The fork is the last big link of a robot's wrist: it tilts with J5 and carries J6. Take the wrist centre as datum, x forward and y left along J5.

- J5 reducer: flange on a seat at y = 88, body 156 mm, eight 9 mm holes on a 180 mm circle, and on the same circle two 8 mm pin holes, above and below the axis; peak 2,300 N·m.
- J6 reducer: the same body and circle, with its pin holes left and right of the axis, seat at x = 147, reaching back to x = 127. Its bevel gear needs a 48 mm room back to x = 104.
- Gear case on the right: a face at y = −103, and a 45 mm boss along y at x = 96 that reaches in to y = −33. Its four M8 screws are at x = 110, z = ±61 and at x = 134, z = ±54.
- The neck between them: a drum of 130 mm along y, from −58 to 60, with a waist of 84 mm leading back. The fork tilts ±125° about it.

The link hangs at the end of a 2.6 m arm, so every kilogram counts. 1,500 a year.

Weight at the end of the arm decides for aluminium, A356. With two reducer seats at right angles and rooms between them, it is sand-cast with a core in each seat, then milled from four sides.

The left side is a ring, 216 mm across, round the J5 reducer; the front is a drum, 204 mm across, behind the J6 reducer. A solid bridge joins them. Its rear faces slope nearly parallel to the neck at 125° of tilt, and the waist then passes with about 3 mm to spare, so this is a place to watch on castings.

Each seat has a 156 mm pilot and eight M8 threads. At about 25 kN a screw, friction holds 8 × 25 × 0.15 × 90 = 2,700 N·m against 2,300, and two reamed pin holes back it up. The right side has no arm of its own: the gear case bolts to a milled face with four M8 screws, and its boss is centred in a 45 mm bore.

The part in build123d (millimetres):

```python
"""Wrist fork."""

import math
from functools import cache
from typing import NamedTuple
from build123d import *

class Bore(NamedTuple):
    """A round seat, `depth` under the plane, cleared `over` above it; depth 0 only faces. A fit has a lead-in."""
    plane: Plane
    d: float
    depth: float = 0
    over: float = 0
    fit: bool = False


class Flat(NamedTuple):
    """A pad or window that is milled down to the plane, with the cutter's radius in its corners."""
    plane: Plane
    length: float
    width: float
    over: float = 4
    cutter: float = 50


class Holes(NamedTuple):
    """Holes under the plane on which the heads bear, with a counterbore `head` wide and `over` high above it."""
    plane: Plane
    points: list
    d: float
    depth: float
    head: float = 0
    over: float = 0
    reamed: bool = False


class Taps(NamedTuple):
    """Tapped holes; `pitch` if it is fine, `drilled` if the core hole runs on."""
    plane: Plane
    points: list
    d: float
    depth: float
    pitch: float = 0
    drilled: float = 0


class Gear(NamedTuple):
    """Spur teeth between two heights on a turned blank."""
    module: float
    teeth: int
    start: float
    end: float


class Reducer(NamedTuple):
    """A cycloidal reducer; its lengths run back from the carrier's output face."""
    carrier: float
    body: float
    flange: float
    nose: float
    flange_from: float
    flange_to: float
    length: float
    hollow: float
    race: float


X, Y, Z = Vector(1, 0, 0), Vector(0, 1, 0), Vector(0, 0, 1)


def face(x, y, z, normal):
    """The plane through a point that looks along normal."""
    return Plane((x, y, z), Y if abs(normal.X) > 0.99 else X, normal)


def spokes(radius, angles):
    return [(radius * math.cos(math.radians(a)), radius * math.sin(math.radians(a))) for a in angles]


def circle(d, count, start=0):
    return spokes(d / 2, [start + 360 * k / count for k in range(count)])


def facing(points):
    """The same points, seen from the face that lies against them."""
    return [(u, -v) for u, v in points]


def mirrored(half):
    """A closed outline from its half on one side of the first axis."""
    return half + [(p[0], -p[1], *p[2:]) for p in reversed(half) if p[1]]


def oblong(u0, u1, v0, v1, r=0):
    return [(u, v, r) for u, v in ((u0, v0), (u1, v0), (u1, v1), (u0, v1))]


WRIST_L = 215
PITCH = {3: 0.5, 4: 0.7, 5: 0.8, 6: 1, 8: 1.25, 10: 1.5, 12: 1.75, 16: 2, 20: 2.5}
STOCK, DRAFT, LEAD, POINT = 3, 1.5, 0.8, 140
PLAY = 0.04
CENTRE = [(0, 0)]
J1_REDUCER = Reducer(330, 370, 444, 7, 7, 120, 128, 140, 12)
J2_REDUCER = Reducer(280, 320, 370, 12, 41, 63, 125, 56, 12)
J3_REDUCER = Reducer(220, 256, 310, 32, 32, 69, 115, 56, 11)
WRIST_REDUCER = Reducer(130, 156, 200, 6, 28, 46, 66, 60, 7)
WRIST_CASE = circle(180, 8, 22.5)
MAIN_PIN, WRIST_PIN = (12, 32), (8, 20)
SHEAR_PINS = {J1_REDUCER: (circle(260, 2, 105), *MAIN_PIN), J2_REDUCER: (circle(176, 2, 15), *MAIN_PIN), J3_REDUCER: (circle(176, 2, 11.25), *MAIN_PIN),
              WRIST_REDUCER: (circle(108, 2, 60), *WRIST_PIN), "case back": (circle(180, 2), *WRIST_PIN), "case front": (circle(180, 2, 90), *WRIST_PIN)}


def pin_holes(plane, of):
    points, d, length = SHEAR_PINS[of]
    return Holes(plane, facing(points), d, length / 2 + 1, reamed=True)


def zero_mark(x, y, z, normal):
    """One of a joint's two gauge holes: at its zero they are parallel, and a two-pin gauge drops in."""
    return Holes(face(x, y, z, normal), CENTRE, 4, 6)


def nipple(plane, drilled):
    return Taps(plane, CENTRE, 10, 12, 1, drilled)


def port_seat(port, over, d=19):
    return Holes(port.plane, CENTRE, 6, 5, d, over)


NECK_LEFT = 60
FLANGE_T = 22
J6_OUTPUT_X = WRIST_L - FLANGE_T
J6_SEAT_X, J5_SEAT_Y = J6_OUTPUT_X - WRIST_REDUCER.flange_to, NECK_LEFT + WRIST_REDUCER.flange_from
J5_COVER_Y = NECK_LEFT + WRIST_REDUCER.flange_to
SIDE_Y = -103
SIDE_BOSS = 45
SIDE_GEAR = Gear(3, 32, 2, 17)
SIDE_CENTRES = SIDE_GEAR.module * SIDE_GEAR.teeth
FORK_RING = [(0, 63), (108, 63, 4), (108, J5_COVER_Y + STOCK), (0, J5_COVER_Y + STOCK)]
FORK_DRUM = [(0, 105), (66, 105), (102, 127, 4), (102, J6_SEAT_X + STOCK), (0, J6_SEAT_X + STOCK)]
BRIDGE = mirrored([(69, 0), (70, 20), (104, 70, 6), (143, 70, 4), (145, 0)])
SIDE_BOLTS = mirrored([(110, 61), (134, 54)])
FORK_CUTS = dict(
    rim=Bore(face(0, J5_COVER_Y, 0, Y), 222, 0, 5),
    skirt=Bore(face(0, J5_COVER_Y, 0, Y), WRIST_REDUCER.flange + 2, J5_COVER_Y - J5_SEAT_Y),
    j5_case=Bore(face(0, J5_SEAT_Y, 0, Y), WRIST_REDUCER.body, 27, fit=True),
    j5_screws=Taps(face(0, J5_SEAT_Y, 0, Y), WRIST_CASE, 8, 28),
    front=Bore(face(J6_SEAT_X, 0, 0, X), 210, 0, 5),
    j6_case=Bore(face(J6_SEAT_X, 0, 0, X), WRIST_REDUCER.body, 21, fit=True),
    mitre=Bore(face(J6_SEAT_X - 21, 0, 0, X), 48, 22),
    j6_screws=Taps(face(J6_SEAT_X, 0, 0, X), WRIST_CASE, 8, 19),
    side=Flat(face(107, SIDE_Y, 0, -Y), 110, 170, 5),
    boss=Bore(face(SIDE_CENTRES, SIDE_Y, 0, -Y), SIDE_BOSS + PLAY, 128, fit=True),
    side_screws=Taps(face(0, SIDE_Y, 0, -Y), SIDE_BOLTS, 8, 19),
    j5_pins=pin_holes(face(0, J5_SEAT_Y, 0, Y), "case front"),
    j6_pins=pin_holes(face(J6_SEAT_X, 0, 0, X), "case back"),
    nipple=nipple(face(113, 0, -68, -Z), 48),
    j5_zero=zero_mark(0, 74, -108.5, -Z),
    j6_zero=zero_mark(138, 0, -102.5, -Z))
FORK_CUTS["nipple_seat"] = port_seat(FORK_CUTS["nipple"], 30)


def outline(points, plane=Plane.XY):
    """A sketch through corners (u, v) or (u, v, radius)."""
    with BuildSketch(plane, mode=Mode.PRIVATE) as sketch:
        Polygon(*[p[:2] for p in points], align=None)
        for u, v, radius in (p for p in points if len(p) > 2 and p[2]):
            fillet(sketch.vertices().sort_by_distance((u, v, 0))[0], radius)
    return sketch.sketch


def turned(profile, plane=Plane.XY, mode=Mode.ADD):
    """Revolves corners (radius, height) about the plane's normal."""
    return revolve(outline(profile, Plane(plane.origin, plane.x_dir, -plane.y_dir)), Axis(plane.origin, plane.z_dir), mode=mode)


def slab(points, plane, height, draft=0, mode=Mode.ADD):
    return extrude(outline(points, plane), height, dir=plane.z_dir, taper=draft, mode=mode)


def parted(points, plane, up, down, mode=Mode.ADD):
    """A slab with draft both ways from the parting plane."""
    back = Plane(plane.origin, plane.x_dir, -plane.z_dir)
    halves = [slab(half, side, height, DRAFT, Mode.PRIVATE) for half, side, height in ((points, plane, up), ([(u, -v, *r) for u, v, *r in points], back, down)) if height > 0]
    tool = halves[0].fuse(*halves[1:]) if halves[1:] else halves[0]
    return tool if mode == Mode.PRIVATE else add(tool, mode=mode)


def posts(plane, points, d, height, draft=0, mode=Mode.ADD):
    """Round bosses that stand on the plane."""
    with Locations(*on(plane, points)):
        if draft:
            Cone(d / 2, d / 2 - height * math.tan(math.radians(draft)), height, align=STANDING, mode=mode)
        else:
            Cylinder(d / 2, height, align=STANDING, mode=mode)


def pierce(points, d, height, plane=Plane.XY):
    posts(plane, points, d, height, mode=Mode.SUBTRACT)


def on(plane, points=CENTRE):
    return [plane.location * Pos(u, v) for u, v in points]


def core_hole(taps):
    """Pitch of a tapped hole, and diameter and depth of its core hole."""
    pitch = taps.pitch or PITCH[taps.d]
    return pitch, {8: 6.8, 12: 10.2}.get(taps.d if not taps.pitch else 0, taps.d - pitch), taps.drilled or taps.depth + 2.5 * pitch


def point_of(d):
    return d / 2 / math.tan(math.radians(POINT / 2))


def section_of(cut):
    """The half section of what a round feature takes away."""
    r = cut.d / 2
    if isinstance(cut, Bore):
        mouth = [(r, -LEAD), (r + LEAD, 0)] if cut.fit else [(r, cut.over)]
        return [(0, -cut.depth), (r, -cut.depth), *mouth, (0, mouth[-1][1])]
    if isinstance(cut, Taps):
        _, core, deep = core_hole(cut)
        return [(0, -deep - point_of(core)), (core / 2, -deep), (core / 2, -cut.depth), (r, -cut.depth), (r, 2), (0, 2)]
    mouth = [(r, 0), (cut.head / 2, 0), (cut.head / 2, cut.over)] if cut.head else [(r, 0)]
    return [(0, -cut.depth - point_of(cut.d)), (r, -cut.depth), *mouth, (0, mouth[-1][1])]


def machine(*cuts):
    """Takes the machined features out of the part."""
    for cut in cuts:
        if isinstance(cut, Flat):
            slab(oblong(-cut.length / 2, cut.length / 2, -cut.width / 2, cut.width / 2, cut.cutter / 2), cut.plane, cut.over, mode=Mode.SUBTRACT)
            continue
        tool = turned(section_of(cut), mode=Mode.PRIVATE)
        with Locations(*on(cut.plane, getattr(cut, "points", CENTRE))):
            add(tool, mode=Mode.SUBTRACT)


STANDING = (Align.CENTER, Align.CENTER, Align.MIN)


def bridge():
    with BuildPart(mode=Mode.PRIVATE) as part:
        slab(BRIDGE, face(0, 120, 0, -Y), 240)
        parted(oblong(0, 200, SIDE_Y - 4, J5_SEAT_Y - 2), Plane.XY, 80, 80, Mode.INTERSECT)
    return part.part


@cache
def wrist_fork_casting():
    with BuildPart() as part:
        turned(FORK_RING, face(0, 0, 0, Y))
        turned(FORK_DRUM, face(0, 0, 0, X))
        add(bridge())
        turned([(0, 61), (75, 61), (75, J5_SEAT_Y + STOCK), (98, J5_SEAT_Y + STOCK), (98, 112), (0, 112)], face(0, 0, 0, Y), Mode.SUBTRACT)
        pierce(CENTRE, 150, 30, face(J6_SEAT_X - 18, 0, 0, X))
    return part.part


casting = wrist_fork_casting()
cuts = FORK_CUTS

with BuildPart() as part:
    add(casting)
    machine(*cuts.values())

result = part.part
```
